- Rear door of a drone's battery cage. It keeps a 15 kg pack pushed forward on its stops and its plug. It opens without tools and leaves no loose screws.
- Datum: door centre, seen from behind. The opening is 157 mm high, between tray and lid. The door lies behind the rear edges of both, against the posts, with free room above it.
- Four fixed studs at (±99, ±64), 4 mm thick with 7 mm heads. The heads leave 2.6 mm for the door's sheet.
- The left post has a 4.5 mm hole, 7 mm deep, at (−100, 0), free for a lock.
- The pack's rear face lies 5.5 mm inside the door's inner face.
- The pack's handle stands 50 mm out from that face and passes through the door. It is 138 mm wide and 14 mm thick, centred 24.5 mm above the datum.
- The pack needs air.
- Rain, dust, gloves; opened at every battery change.
- 500 a year.

A hinged door would swing against the handle. I hang this one on the studs by keyholes: it goes on 7 mm high and drops into place. Each keyhole has a 7.8 mm entry for the head and a 4.4 mm slot above it for the shank.

The handle sets the window. It must clear the door both raised and lowered, so the window is 142 mm wide and 14 + 7 + 4 = 25 mm high.

A spring plunger opposite the post's hole stops the door from lifting, and it stays on the door. Its fine M8 × 0.75 thread gets about three turns in 2.5 mm sheet, which is why I choose that thickness in 6061-T6. Two 6 mm rubber pads, stuck on at (±69, −25), bridge the 5.5 mm gap and press the pack home.

Slanting slots let air in and keep clear of the window. The sheet is laser-cut and tapped, then tumbled for gloved hands and anodised.

The model, in build123d:

```python
"""Battery door."""

import math
from build123d import *

PITCH = {3: 0.5, 4: 0.7, 5: 0.8, 6: 1, 8: 0.75}
CAGE_X = 118
CAGE_H = 157
PANEL_SCREW = 19
PANEL_SCREW_Z = 64
SLOT_W, SLOT_PITCH, SLOT_BRIDGE, SLOT_RUN = 7.5, 16, 7, (42, 20)
HANDLE_W = 138
HANDLE_D = 14
HANDLE_Z = 99.5
DOOR_T = 2.5
DOOR_W = 214
DOOR_LIFT = 7
DOOR_PADS = [(x * 69, -25) for x in (-1, 1)]
DOOR_CATCH = 18
RAIL_H = 3.5


def sin(angle):
    return math.sin(math.radians(angle))


def cos(angle):
    return math.cos(math.radians(angle))


def tan(angle):
    return math.tan(math.radians(angle))


def polar(r, angle, aside=0):
    return r * cos(angle) - aside * sin(angle), r * sin(angle) + aside * cos(angle)


UP, DOWN = (0, 0, 1), (0, 0, -1)


def hole(at, along, d, depth, **more):
    return dict(at=at, along=along, d=d, depth=depth, **more)


def tapped(at, along, size, thread, depth=None):
    return hole(at, along, round(size - PITCH[size], 1), depth or thread + 3 * PITCH[size] + 1, tap=size, tap_depth=thread)


def rod(at, along, d, length):
    return Solid.make_cylinder(d / 2, length, Plane(at, z_dir=along))


def cone(at, along, d0, d1, length):
    return Solid.make_cone(d0 / 2, d1 / 2, length, Plane(at, z_dir=along))


def drill(holes):
    """Cuts a list of holes in the piece that is being built; threads are plain, at their major diameter."""
    for cutters in ([rod(h["at"], h["along"], h.get("ream", h["d"]), h["depth"]) for h in holes],
                    [rod(h["at"], h["along"], h["tap"], h["tap_depth"]) for h in holes if "tap" in h],
                    [cone(h["at"], h["along"], h["countersink"], 0, h["countersink"] / 2) for h in holes if "countersink" in h]):
        if cutters:
            add(cutters, mode=Mode.SUBTRACT)


def rounded(points):
    """The face inside (x, y) or (x, y, corner radius) points."""
    if sum(a[0] * b[1] - a[1] * b[0] for a, b in zip(points, points[1:] + points[:1])) < 0:
        points = points[::-1]
    corners, edges = [], []
    for before, here, after in zip(points[-1:] + points, points, points[1:] + points[:1]):
        at, r = Vector(here[:2]), here[2] if len(here) > 2 else 0
        a, b = ((Vector(p[:2]) - at).normalized() for p in (before, after))
        half = a.get_angle(b) / 2
        corners.append((at + a * (r / tan(half)), at + (a + b).normalized() * (r / sin(half) - r), at + b * (r / tan(half))) if r else (at,))
    for corner, following in zip(corners, corners[1:] + corners[:1]):
        if len(corner) == 3:
            edges.append(Edge.make_three_point_arc(*corner))
        edges.append(Edge.make_line(corner[-1], following[0]))
    return Face(Wire(edges))


def mirrored(half):
    """The whole of an outline that is symmetric about its y axis."""
    return half + [(-p[0], *p[1:]) for p in reversed(half) if p[0]]


def lattice(half_w, half_h, keep=lambda x, y: True):
    """Rows of slanting slots, long and short in turn, that fill a window."""
    slots, reach = [], (half_w + half_h) * cos(45)
    for row in range(-int(reach // SLOT_PITCH), int(reach // SLOT_PITCH) + 1):
        across = row * SLOT_PITCH
        start = max(across - half_w / cos(45), -across - half_h / cos(45)) + SLOT_W / 2
        end = min(across + half_w / cos(45), -across + half_h / cos(45)) - SLOT_W / 2
        k = row
        while end - start > SLOT_W + 2:
            run = min(SLOT_RUN[k % 2], end - start)
            if all(keep(*polar(start + run * share, 45, across)) for share in (0, 0.5, 1)):
                slots.append(Pos(polar(start + run / 2, 45, across)) * Rot(0, 0, 45) * rounded(mirrored([(run / 2, -SLOT_W / 2, 1.5), (run / 2, SLOT_W / 2, 1.5)])))
            start, k = start + run + SLOT_BRIDGE, k + 1
    return slots


def panel_screws(half):
    return [(sx * (half - PANEL_SCREW), sz * PANEL_SCREW_Z) for sx in (-1, 1) for sz in (-1, 1)]


DOOR_HOLES = [tapped((DOOR_CATCH - CAGE_X, 0, DOOR_T), DOWN, 8, DOOR_T + 2) | {"pitch": PITCH[8]}]


def door_blank():
    handle_y, window = RAIL_H + HANDLE_Z - CAGE_H / 2 - DOOR_LIFT / 2, (HANDLE_W + 4, HANDLE_D + DOOR_LIFT + 4)
    slots = lattice(DOOR_PADS[1][0] - 14, CAGE_H / 2 - 9, lambda x, y: abs(y - handle_y) > window[1] / 2 + 12)
    with BuildSketch() as blank:
        RectangleRounded(DOOR_W, CAGE_H - 0.8, 4)
        with Locations(*panel_screws(CAGE_X)):
            with Locations((0, -DOOR_LIFT)):
                Circle(3.9, mode=Mode.SUBTRACT)
            with Locations((0, -DOOR_LIFT / 2 - 0.2)):
                SlotCenterToCenter(DOOR_LIFT, 4.4, rotation=90, mode=Mode.SUBTRACT)
        with Locations((0, handle_y)):
            RectangleRounded(*window, 5, mode=Mode.SUBTRACT)
        add(slots, mode=Mode.SUBTRACT)
    return blank.sketch


blank = door_blank()
with BuildPart() as door:
    extrude(blank, amount=DOOR_T, dir=UP)
    drill(DOOR_HOLES)

result = door.part
```
